We need the plate that carries the robot's rating data and serial number. It sits on the side wall of the base, a painted iron casting. Measured from the base's rear edge and its mounting face, the wall is flat from 2 to 141 mm forward and from 25 to 260 mm up. Nothing else is mounted there. The wall is about 9 mm thick and closes the room with the motor and wiring, so it must stay tight. The plate carries no load. It gets coolant splashes, oily hands and wiping for the life of the machine, and people brush past it. The data will be marked on your blank afterwards. 300 a year.

The plate must outlast coolant and wiping, so it is stainless steel 304, which needs no paint that could wear off with the data. At 114 x 66 mm it leaves a margin all round on the flat of the wall, and gives 75 cm² for the marking.

It has no screw holes. Screws would need threads in a wall that has to stay tight, and with no load to carry, glue over the whole back is enough. That also lets the sheet be thin: 0.91 mm, backed everywhere by the casting.

The outline is laser-cut, which needs no tool for 300 pieces. The corners have a radius of 2 mm, and tumbling takes the burr off the edges, since people brush past.

The part in build123d (millimetres):

```python
"""Data plate."""

from build123d import *

DATA_PLATE = (114, 66, 0.91)

with BuildPart() as plate:
    with BuildSketch():
        RectangleRounded(*DATA_PLATE[:2], 2)
    extrude(amount=DATA_PLATE[2])

result = plate.part
```
